Fine dust in a blower's air must be kept out of the greased front bearing, and no oil may be added to the seal. The ring sits in a cover recess, Ø54 and 3 mm deep with a Ø42 hole in its floor, and is closed in by a steel shim of Ø50 bore; through it runs a plain turned steel collar, Ø39, at 2,900 rpm. The bearing's space beyond is a closed cup, so no air flows through; 3,000 rings a year are wanted.

With a closed cup behind it, this seal has to stop dust but needn't hold pressure. Felt does that dry, and it runs on the plain collar without a hardened and ground land. The rubbing speed is π x 0.039 m x 2,900 / 60 = 5.9 m/s. That is too fast for common wool felt, which handbooks hold to about 4 m/s even when greased, and this ring gets no oil. The ring is therefore made of PTFE-fibre felt, 3 mm thick in one layer or two, which slides dry and bears more heat than wool. It costs more than wool, but the ring is small.

The bore is 38.5 mm, so the felt presses on the Ø39 collar by 0.25 mm all round and still touches after some wear. The outside matches the Ø54 recess and the thickness its 3 mm depth. The shim then covers the outer 2 mm of the ring and keeps it from working out toward the bearing, with no glue.

A flat ring with no other features is cut from sheet on a steel-rule die, which is cheap at this number. Heat and rubbing will age it, so it should be renewed whenever the bearing is changed.

The part in FreeCAD (millimetres):

```python
"""Felt ring, of PTFE fibre: it runs dry, too fast for wool."""

import FreeCAD as App
import Part
from FreeCAD import Vector

FELT_D, FELT_BORE, FELT_T = 54, 38.5, 3


def ring(r0, r1, z0, z1):
    base = Vector(0, 0, z0)
    outer = Part.makeCylinder(r1, z1 - z0, base)
    bore = Part.makeCylinder(r0, z1 - z0, base)
    return outer.cut(bore)


result = ring(FELT_BORE / 2, FELT_D / 2, 0, FELT_T)
Part.show(result)
```
